Each rear wheel of a 130 kg mobile robot runs on a short fixed axle under the steel base plate. Design that axle; 600 a year.

Heights are from the floor, widths from the machine's centre plane.

- Axle centre: 125 mm high. The plate's underside is at 137.5 mm and its edge at 228 mm.
- The wheel is bought: two ball bearings, 20 mm bore, hub 44.7 mm long. Its inner face belongs at 232 mm, and the 40 mm tyre puts the load at 252 mm.
- The wheel must turn freely, and come off with a hand tool.
- A plastic panel starts at 311 mm; stay clear of it with whatever holds the wheel. The panel is removable, and comes off before the wheel does.

Load: half the machine on one wheel, 650 N, and three times that over a door sill. The plate can be welded.

Plate and axle centre are 12.5 mm apart, so a 25 mm round bar just touches the plate's underside and can be welded along it. S235 welds without trouble. The bar starts at 150 mm from the centre plane, which gives 78 mm of contact under the plate.

At 232 mm a shoulder locates the wheel. From there the journal is turned to 19.96 mm, a sliding fit in the bearings. The weakest place is its root: 1,950 N × 20 mm / 781 mm³ = 50 MPa, against a yield of 225 for a bar this thick.

The journal is 45 mm long, 0.3 more than the hub. A washer on the end therefore clamps against the axle and not the bearings, and the wheel stays free. An M8 thread, 17 mm deep, takes its screw. The axle ends at 277 mm, well inside the panel.

The model, in build123d:

```python
"""Stub axle. z runs outward along its axis, level in the machine, and is 0 at the machine's centre plane."""

import math
from types import SimpleNamespace as Sizes
from build123d import *

DOWN = (0, 0, -1)
PITCH = {2.5: 0.45, 3: 0.5, 4: 0.7, 5: 0.8, 6: 1, 8: 1.25, 10: 1.5, 12: 1.75, 20: 1.5}  # M20 is the fine thread of conduit fittings (EN 60423)
POINT = 0.3  # length of a 118 degree drill point, in diameters


def outline(corners, plane=Plane.XY):
    """A face through corners (u, v). A third number breaks the corner: a chamfer, or a radius if negative."""
    spots, edges = [Vector(*c[:2]) for c in corners], []
    ends = []
    for k, corner in enumerate(corners):
        here, size = spots[k], corner[2] if len(corner) > 2 else 0
        back, on = (spots[k - 1] - here).normalized(), (spots[(k + 1) % len(spots)] - here).normalized()
        cut = size if size >= 0 else -size / math.tan(math.radians(back.get_angle(on)) / 2)
        ends.append((here + back * cut, here + on * cut))
        if size:
            edges.append(Edge.make_line(*ends[-1]) if size > 0 else Edge.make_tangent_arc(ends[-1][0], -back, ends[-1][1]))
    edges += [Edge.make_line(a[1], b[0]) for a, b in zip(ends, ends[1:] + ends[:1]) if (a[1] - b[0]).length > 1e-6]
    return plane * Face(Wire.combine(edges)[0])


def section(*corners):
    """The half section of a round piece, through corners (radius, z)."""
    return outline(corners, Plane.XZ)


def hole(at, along, d, depth, sink=0, ream=False, flat=False):
    """A drilled hole; depth is that of its full diameter, sink the diameter of a 90 degree countersink."""
    return Sizes(at=Vector(at), along=Vector(along).normalized(), d=d, depth=depth, sink=sink, ream=ream, flat=flat, tap=0, thread=0)


def tapped(at, along, size, thread, through=False):
    """A tapped hole, drilled three pitches deeper than its thread if it is blind."""
    core = hole(at, along, round(size - PITCH[size], 2), thread + (0 if through else 3 * PITCH[size]))
    core.tap, core.thread = size, thread
    return core


def drills(holes):
    """What the holes take away."""
    tools = []
    for h in holes:
        mouth = h.tap or h.d
        wall = [(h.sink / 2, -0.5), (h.sink / 2, 0), (mouth / 2, (h.sink - mouth) / 2)] if h.sink else [(mouth / 2, -0.5)]
        if h.tap:
            wall += [(h.tap / 2, h.thread)] + [(h.d / 2, h.thread)] * (h.depth > h.thread)
        wall += [(h.d / 2, h.depth)] * (h.depth > h.thread)
        wall += [(0, h.depth + (0 if h.flat or h.depth == h.thread else POINT * h.d)), (0, -0.5)]
        tools.append(Plane(h.at, z_dir=h.along).location * Solid.revolve(section(*wall), 360, Axis.Z))
    return tools


SLIP = 0.04  # clearance of the journal in the bearings, on the diameter
AXLE_D = 25
AXLE_FROM = 150
AXLE_SHOULDER = 232
JOURNAL = (20, 45)


def axle_holes():
    return [tapped((0, 0, AXLE_SHOULDER + JOURNAL[1]), DOWN, 8, 17)]


journal, end = (JOURNAL[0] - SLIP) / 2, AXLE_SHOULDER + JOURNAL[1]
with BuildPart() as axle:
    revolve(section((0, AXLE_FROM), (AXLE_D / 2, AXLE_FROM, 1), (AXLE_D / 2, AXLE_SHOULDER, 0.5), (journal, AXLE_SHOULDER), (journal, end, 1), (0, end)), Axis.Z)
    add(drills(axle_holes()), mode=Mode.SUBTRACT)

result = axle.part
```
